Each of a satellite's two star cameras needs a light shield between its lens and the opening in the wall. That makes two a year.

Datum is the front face of the camera housing, z outward on the optical axis. The housing has an M36 x 1.5 thread, 11 mm deep. The lens is 29 mm across and ends at z = 26, with a clear front opening of 18 mm. It sees 15 degrees off axis at the corners of the picture. The wall's outer face is at z = 45; the wall is 2.5 mm thick there, with a 60 mm hole, and is fitted over the shield afterwards. The satellite's floor lies 29 mm below the axis and ends at the wall's inner face, z = 42.5.

Stars are faint. Sunlight from more than 70 degrees off axis must not reach the lens directly, and light striking the shield should be sent back out. Launch gives 53 g.

Everything here is round about one axis, so the shield is turned from 6061 bar, thread included, and finished black.

A bore of 31 mm clears the lens by 1 mm all round. A 22 mm stop sits 1 mm in front of the lens. The picture's corner rays need about 19.3 mm there, so it cuts none of them.

In front of the stop the inside has three bores: 25 mm to z = 34, 48 mm to z = 38 and 55 mm to the mouth, which ends flush with the wall. Two black aluminium rings, 0.5 mm thick, are glued in with low-outgassing epoxy: one with a 28 mm hole on the shoulder at z = 38, and one with a 30 mm hole in a recess at the mouth, 57 mm across and 0.5 mm deep. Both holes are bevelled from outside to a sharp edge, at 20 degrees to the ring's face, so the lens can't see the bevels. The outer ring's edge lies at z = 44.5. A ray from it to the far side of the stop lies at atan((15 + 11) / 16) = 58 degrees, so sunlight from farther off axis is blocked.

Four open steps, from 30 to 55 mm, would block direct sunlight from 70 degrees too, but their round walls face the lens. Through the stop it would see the outer 4 mm of the widest one, which such sunlight strikes, and light would scatter at the lens instead of going back out. With the rings, all it sees past the stop is their backs, which direct sunlight can't strike, and the 25 mm bore. Sunlight reaches that bore only from within atan((15 + 12.5) / 10.5) = 69 degrees of the axis. The picture's corner rays, which need 28.2 mm at the mouth, still pass.

The rim is 59 mm across, leaving 0.5 mm all round in the wall's hole. It starts 0.2 mm in front of the floor's edge; behind it the shield is at most 57 mm across and clears the floor by 0.5 mm. The thread runs 9.5 mm into the housing, behind a 2 mm relief. The piece weighs about 80 g with its two rings, so the thread carries up to 42 N.

The model, in FreeCAD:

```python
"""Tracker baffle."""

import FreeCAD as App
import Part
from FreeCAD import Vector

LEAD_IN = 0.3
LAND = 2.5
PLAY = 0.2
SEAM = 0.5
PORT_D = 60
BARREL_THREAD = 36
BARREL_SCREWED = 9.5
BARREL_D = 40
BARREL_BORE = 31
BARREL_L = 45
BARREL_RELIEF = (33.8, 2)
STOP_Z = 27
STOP_T = 1.5
STOP_D = 22
RING_T, RING_BEVEL = 0.5, 1.37  # the bevel's width: 20 degrees to the ring's face
BAFFLE_STEPS = [(25, 34), (48, 38), (55, BARREL_L - RING_T), (57, BARREL_L)]  # diameter, and where it ends
RINGS = [(55, 28, 38), (57, 30, BARREL_L - RING_T)]  # seat, hole, and where the inner face lies


def lathe(*profile):
    """Revolves a half section, given as (diameter, z), about Z."""
    points = [Vector(d / 2, 0, z) for d, z in profile]
    half = Part.Face(Part.makePolygon(points + points[:1]))
    return half.revolve(Vector(0, 0, 0), Vector(0, 0, 1), 360)


BARREL_ROOT = [(STOP_D, STOP_Z + STOP_T), (STOP_D, STOP_Z), (BARREL_BORE, STOP_Z), (BARREL_BORE, -BARREL_SCREWED),
               (BARREL_THREAD - 2, -BARREL_SCREWED), (BARREL_THREAD, 1 - BARREL_SCREWED), (BARREL_THREAD, -BARREL_RELIEF[1]),
               (BARREL_RELIEF[0], -BARREL_RELIEF[1]), (BARREL_RELIEF[0], 0), (BARREL_D, 0)]  # lens room, thread and relief

mouth, steps, z = PORT_D - 2 * SEAM, [], STOP_Z + STOP_T
for d, end in BAFFLE_STEPS:
    steps += [(d, z), (d, end)]
    z = end
baffle = lathe(*BARREL_ROOT, (BARREL_D, STOP_Z), (mouth - 2, BARREL_L - 7.5), (mouth - 2, BARREL_L - LAND + PLAY), (mouth, BARREL_L - LAND + PLAY),
               (mouth, BARREL_L - LEAD_IN), (mouth - 2 * LEAD_IN, BARREL_L), *steps[::-1])
for seat, hole, z in RINGS:  # made apart and glued in; drawn as one with the shield
    baffle = baffle.fuse(lathe((hole, z), (seat - PLAY, z), (seat - PLAY, z + RING_T), (hole + 2 * RING_BEVEL, z + RING_T)))

result = baffle.removeSplitter()
Part.show(result)
```
